A lift rotor hangs under the tail end of a foam drone, on a motor bay held between two cross frames. This is the front one of the two; 300 are needed a year.

Requirements, in mm, with x right, y to the nose and z up:
- The bay's front wall is glued to this frame's rear face at y −280. The wall is 72 wide and reaches from the belly up to z 58.
- The rotor pushes up with 23 N at its peak, midway between the frames, so half of that arrives here.
- Leads to the tail and the motor pass over the bay, within 25 of the centreline and between z 62 and 95.
- The fuselage's outer skin is about 63 from the centreline here, with the belly at z 20 and the back at z 127. A recess 60 wide is sunk into the back down to z 108. Leave at least 4 of foam.

About 12 N has to get from the bay's wall into the foam, so the frame needs a good glue face in the middle and a long edge outside. 3 mm birch plywood, cut by laser, gives both for little weight and without a tool.

The frame is 104 x 73 mm, from z 30 to 103, with large lower corners of 28 mm that follow the belly. Two windows lighten it. The upper one, 86 x 36 mm, starts at z 60, just above the bay's roof, and passes all the leads. The lower one is 56 x 14 mm and is covered by the bay's wall. Between them a bar 9 mm high runs across, and takes the glue along the top of the bay; more glue face remains on either side of the lower window. The rim round the windows is at least 7 mm wide.

CAD program (build123d, mm):

```python
"""Front bay frame, laid flat: x to the right, and the brief's z along y. The front face is at z = 0; the bay is glued to the face at z = 3."""

from build123d import *

ROOF_R = 11
PLY = 3
BAY_FRAMES = ((-280, 52, 30, 103, 28), (-385, 44, 40, 90, 26))
BAY_ROOF = 58


def tub(y, half, low, high, radius, roof=ROOF_R):
    """The outline of a frame that stands across the fuselage at y."""
    outline = Face(Wire.make_polygon([(-half, y, low), (half, y, low), (half, y, high), (-half, y, high)]))
    outline = outline.fillet_2d(radius, [v for v in outline.vertices() if abs(v.Z - low) < 1e-6])
    return outline.fillet_2d(roof, [v for v in outline.vertices() if abs(v.Z - high) < 1e-6]).outer_wire()


def frame_outline(row):
    """A frame's outline, laid flat."""
    return Face(Plane.XZ.to_local_coords(tub(0, *row[1:])))


def window(xs, ys, radius):
    """Cuts a window into the open sketch."""
    with Locations((sum(xs) / 2, sum(ys) / 2)):
        RectangleRounded(abs(xs[1] - xs[0]), abs(ys[1] - ys[0]), radius, mode=Mode.SUBTRACT)


def bay_frame(row, above, below):
    """The bay is glued to it between the two windows, which are given by their half width and their ends in z."""
    with BuildPart() as frame:
        with BuildSketch():
            add(frame_outline(row))
            for half, zs in (above, below):
                window((-half, half), zs, 4)
        extrude(amount=PLY)
    return frame.part


_, half, low, high, _ = BAY_FRAMES[0]

result = bay_frame(BAY_FRAMES[0], (half - 9, (BAY_ROOF + 2, high - 7)), (28, (low + 7, BAY_ROOF - 7)))
```
